One rod drives both fingers of a gripper through two rollers; this part carries the rollers. Datum: rod axis at x = 0, roller axes at z = 0.

- Rollers 6 mm in diameter and 5.2 mm long, at x = ±11.5, free to spin on hardened 4 m6 pins 10 mm long.
- The rod has an M5 end and an 8.2 mm shoulder at z = -4.
- A finger tongue 5 mm thick straddles each roller in the middle plane. It sweeps to within 4.5 mm of the rod's axis. Behind the tongue the finger is 12 mm thick, and this step comes within about 4.4 mm of the roller's axis at mid-swing.
- Side room 12.2 mm. At the ends of travel, walls stand at z = 6.4 above and z = -5.4 below.
- Each roller brings 145 N along the rod and 199 N toward it as the fingers grip. If the fingers are blocked as they start to open, it brings 172 N along the rod and 236 N away from it.
- 60 cycles a minute, greased. 6,000 a year.

The part is a short bar with a fork at each end, awkward to mill but simple to mould. It is metal injection moulded in 42CrMo4, with 0.5° of draft both ways from mid-height. Afterwards the two pin seats are drilled and reamed together, and the 3.9 mm core hole is drilled out to 4.2 mm and tapped M5 right through.

The bar is 31 × 10 × 8 mm with rounded ends, which clears the walls at both ends of travel. The ends' 4 mm radius leaves about 0.4 mm to the step behind each tongue; square corners would strike it. Forks 5.5 mm wide give the rollers 0.3 mm of end play and the tongues 0.25 mm a side. The web between them is 8.2 mm, which leaves 0.4 mm to the sweeping finger roots.

The weakest place is beside the thread, where 172 N × 11.5 mm over 53 mm³ gives 37 MPa in bending. The pin seats are 3.98 mm, a press fit that needs no clips.

CAD program (build123d, mm):

```python
"""Crosshead."""

from collections import namedtuple
from build123d import *

HoleSize = namedtuple("HoleSize", "d depth drill drill_depth mouth pitch", defaults=[0])
DRAFT = 0.5  # degrees, on moulded outlines
ROLLER_X = 11.5
CROSS_W, CROSS_H, CROSS_WEB = 10, 8, 8.2
FORK_W, FORK_R, CORED_THREAD = 5.5, 0.3, 3.9
CROSS_THREAD = HoleSize(5, CROSS_H, 4.2, CROSS_H, 5.4, 0.8)  # M5, right through
PIN_SEAT = HoleSize(3.98, CROSS_W, 3.8, CROSS_W, 4.6)  # press fit for a roller pin
SIDES = (-1, 1)


def mouth(at, outward):
    """Where a hole starts, on a face that looks toward outward."""
    return Plane(at, z_dir=outward).location


def half_section(*corners):
    """Half of a round piece, from its (diameter, z) corners."""
    with BuildSketch(Plane.XZ) as half:
        with BuildLine():
            Polyline(*[(d / 2, z) for d, z in corners], close=True)
        make_face()
    return half.sketch


def through_hole(d, length, mouth_d):
    """A hole down from the origin, countersunk at both ends."""
    sink = (mouth_d - d) / 2
    with BuildPart() as cutter:
        revolve(half_section((0, 0), (mouth_d, 0), (d, -sink), (d, sink - length), (mouth_d, -length), (0, -length)), Axis.Z)
    return cutter.part


def crosshead_moulding():
    """A bar with a fork at each end, as it leaves the sintering furnace."""
    length = 2 * ROLLER_X + CROSS_H
    with BuildPart() as moulding:
        with BuildSketch():
            Rectangle(length + 1, CROSS_W)
            with GridLocations(length + CROSS_WEB, 0, 2, 1):
                RectangleRounded(length, FORK_W, FORK_R, mode=Mode.SUBTRACT)
        extrude(amount=CROSS_H / 2)
        draft(moulding.faces().filter_by(lambda f: abs(f.normal_at().Z) < 0.5), Plane.XY, DRAFT)
        mirror(about=Plane.XY)
        with BuildSketch(Plane.XZ):
            SlotOverall(length, CROSS_H)
        extrude(amount=CROSS_W, both=True, mode=Mode.INTERSECT)
        with Locations((0, 0, CROSS_H / 2)):
            add(through_hole(CORED_THREAD, CROSS_H, CROSS_THREAD.mouth), mode=Mode.SUBTRACT)
    return moulding.part


with BuildPart() as crosshead:
    add(crosshead_moulding())
    Hole(CROSS_THREAD.d / 2)
    with Locations(*[mouth((s * ROLLER_X, -CROSS_W / 2, 0), (0, -1, 0)) for s in SIDES]):
        add(through_hole(PIN_SEAT.d, CROSS_W, PIN_SEAT.mouth), mode=Mode.SUBTRACT)

result = crosshead.part
```
